A camshaft in a bonding machine's head runs in two 688 ball bearings, 8 x 16 x 5 mm. Both sit in one plain through bore of a cast aluminium frame, which has no shoulder. This part gives their outer rings one.

- Frame bore: 15.99 mm in diameter and 20 mm long.
- From one end of the bore, the bearings lie at 0 to 5 mm and 15 to 20 mm.
- The bearings are pressed in one after the other, from opposite ends, against this part. It must not move under the first.
- Between the inner rings a spacer of 10.5 mm diameter and 10 mm length turns with the shaft. Neither it nor the inner rings may be touched.
- The shaft turns up to 270° and back in each bonding cycle.
- Indoor use, no oil bath.
- Yearly need: 200.

A through bore can be finished in one pass, but the bearings then need a stop between them. A turned ring does that.

**Length.** The rings stand 15 - 5 = 10 mm apart, so the sleeve is faced to 10 mm, the same as the spacer inside. If the two differed by more than the bearings' play, seating all four rings would load the balls sideways.

**Outside.** At 15.95 mm it slides into the 15.99 mm bore and leaves 0.02 mm all round for adhesive. The bond matters when the first bearing is pressed in, as nothing yet stands behind the sleeve. It covers π x 15.95 x 10 = 500 mm².

**Bore.** 14 mm leaves a rim about 1 mm wide, which meets the outer rings only. The turning spacer has (14 - 10.5) / 2 = 1.75 mm of room.

**Material.** 6061 aluminium expands nearly like the cast frame, so warmth hardly strains the bond. It is turned from bar.

The part in build123d (millimetres):

```python
"""Cam sleeve."""

from functools import cache
from build123d import *

ADD = Mode.ADD
BEARING_SEAT = 15.99  # M7, for the 688 bearings
CAM_BEARINGS = (-48, -33)


def outline(corners, plane=Plane.XY):
    """A sketch through corners (u, v) or (u, v, radius)."""
    with BuildSketch(plane) as sketch:
        with BuildLine():
            Polyline(*[c[:2] for c in corners], close=True)
        make_face()
        for corner in corners:
            if corner[2:] and corner[2]:
                fillet(sketch.vertices().sort_by_distance((*corner[:2], 0))[0], corner[2])
    return sketch.sketch


def turn(profile, bore=0, mode=ADD, frame=Location()):
    """Revolves an outer profile of (diameter, z) or (diameter, z, radius) about z; with bore=None the profile is closed in itself."""
    corners = [(p[0] / 2, *p[1:]) for p in profile]
    if bore is not None:
        corners += [(bore / 2, p[1]) for p in (profile[-1], profile[0]) if p[0] != bore]
    return revolve(outline(corners, Plane(frame * Location(Plane.XZ))), Axis(frame.position, Plane(frame).z_dir), mode=mode)


@cache
def make_ring(bore, d, length):
    """A washer, spacer, bearing ring, pin, disc or the room of a coil spring."""
    with BuildPart() as ring:
        turn([(d, 0), (d, length)], bore)
    return ring.part


seats = CAM_BEARINGS

result = make_ring(14, BEARING_SEAT - 0.04, seats[1] - seats[0] - 5)
```
